Each switch has three screw terminals, so plan for 600,000 a year. The terminal hangs under an insulating board and takes 30 A from a ring lug to a contact rivet.

Datum: the rivet's axis and the board's underside. The rivet's tail is 2.8 mm across and is rolled over beneath the terminal to a 4.2 mm rim. Ribs on the board, 0.8 mm high and reaching 3.5 mm either side of the axis, leave a 6.6 mm gap for the middle terminal. Each end terminal has a rib on its inner side only, 3.3 mm from the axis.

The lug, up to 10 mm wide, is clamped by a No. 8-32 screw lying parallel to the board, 6.35 mm long under its head, with a 1.3 mm washer. Torque is 1.2 N m. Earthed case tabs come within 8.5 mm of the middle terminal's axis and 4.8 mm of an end terminal's, and hang 1.1 mm below the board: keep the lug clear of them. Everything must stay within 16 mm below the board.

An L in brass C260 does it: a foot under the rivet and a leg facing the lug. A progressive die pierces, notches, bends and parts the strip, and the leg is then tapped.

Strip 1.6 mm thick gives two full threads at 0.794 mm pitch, so the screw needs no separate nut. At 1.2 N m it clamps with roughly 1,200 / (0.2 x 4.17) = 1.4 kN.

The foot is 6.3 mm wide, so its straight sides lie 0.15 mm from the ribs. Even a single rib stops it from turning either way. The leg's outer face is 6.1 mm from the rivet's axis. The screw's centre is 7.8 mm down, so a 10 mm lug ends 2.8 mm below the board and 1.7 mm below the earthed tabs. The leg ends at 11 mm.

The inside bend radius is 1.3 mm, and the strip narrows to 5.2 mm through the bend. Chamfers finish the leg's lower corners.

The model, in FreeCAD:

```python
"""Terminal. The rivet hole is on the z axis, the foot's top at z = 0, the leg toward -y."""

import math

import FreeCAD as App
import Part
from FreeCAD import Vector

RIVET_D = 2.8
RIVET_PLAY = 0.1
TERMINAL_W = 6.3
TERMINAL_T = 1.6
TERMINAL_NECK = 5.2
TERMINAL_R = 1.3
NECK_R = 0.5
LEG_Y, LEG_L, SHOULDER, SCREW_DROP = 6.1, 11, 3.1, 7.8      # outer face from the rivet; the others down from the board
LEG_CHAMFER = 0.7
FOOT_END = 3.8
SCREW_D = 4.17

# narrows the strip through the bend
notch_w = TERMINAL_W - TERMINAL_NECK
notch = Part.makeBox(notch_w, 2 * SHOULDER, 2 * SHOULDER, Vector(-notch_w / 2, -SHOULDER, -SHOULDER))
notch = notch.makeFillet(NECK_R, notch.Edges)

inner = TERMINAL_T - LEG_Y
bend_y, bend_z = inner + TERMINAL_R, -TERMINAL_T - TERMINAL_R


def point(y, z):
    return Vector(-TERMINAL_W / 2, y, z)


def bend_middle(radius):
    d = radius * math.sqrt(0.5)
    return point(bend_y - d, bend_z + d)


profile = Part.Wire([
    Part.LineSegment(point(FOOT_END, 0), point(bend_y, 0)).toShape(),
    Part.Arc(point(bend_y, 0), bend_middle(TERMINAL_R + TERMINAL_T), point(-LEG_Y, bend_z)).toShape(),
    Part.LineSegment(point(-LEG_Y, bend_z), point(-LEG_Y, -LEG_L)).toShape(),
    Part.LineSegment(point(-LEG_Y, -LEG_L), point(inner, -LEG_L)).toShape(),
    Part.LineSegment(point(inner, -LEG_L), point(inner, bend_z)).toShape(),
    Part.Arc(point(inner, bend_z), bend_middle(TERMINAL_R), point(bend_y, -TERMINAL_T)).toShape(),
    Part.LineSegment(point(bend_y, -TERMINAL_T), point(FOOT_END, -TERMINAL_T)).toShape(),
    Part.LineSegment(point(FOOT_END, -TERMINAL_T), point(FOOT_END, 0)).toShape(),
])
terminal = Part.Face(profile).extrude(Vector(TERMINAL_W, 0, 0))
leg_corners = [
    e for e in terminal.Edges
    if e.BoundBox.ZMax < -LEG_L + 0.01 and e.BoundBox.XLength < 0.01
]
terminal = terminal.makeChamfer(LEG_CHAMFER, leg_corners)
for x in (-TERMINAL_W / 2, TERMINAL_W / 2):
    terminal = terminal.cut(notch.translated(Vector(x, -LEG_Y, 0)))

rivet_hole = Part.makeCylinder((RIVET_D + RIVET_PLAY) / 2, TERMINAL_T, Vector(0, 0, -TERMINAL_T))
screw_hole = Part.makeCylinder(SCREW_D / 2, TERMINAL_T, Vector(0, -LEG_Y, -SCREW_DROP), Vector(0, 1, 0))

result = terminal.cut(rivet_hole).cut(screw_hole)
Part.show(result)
```
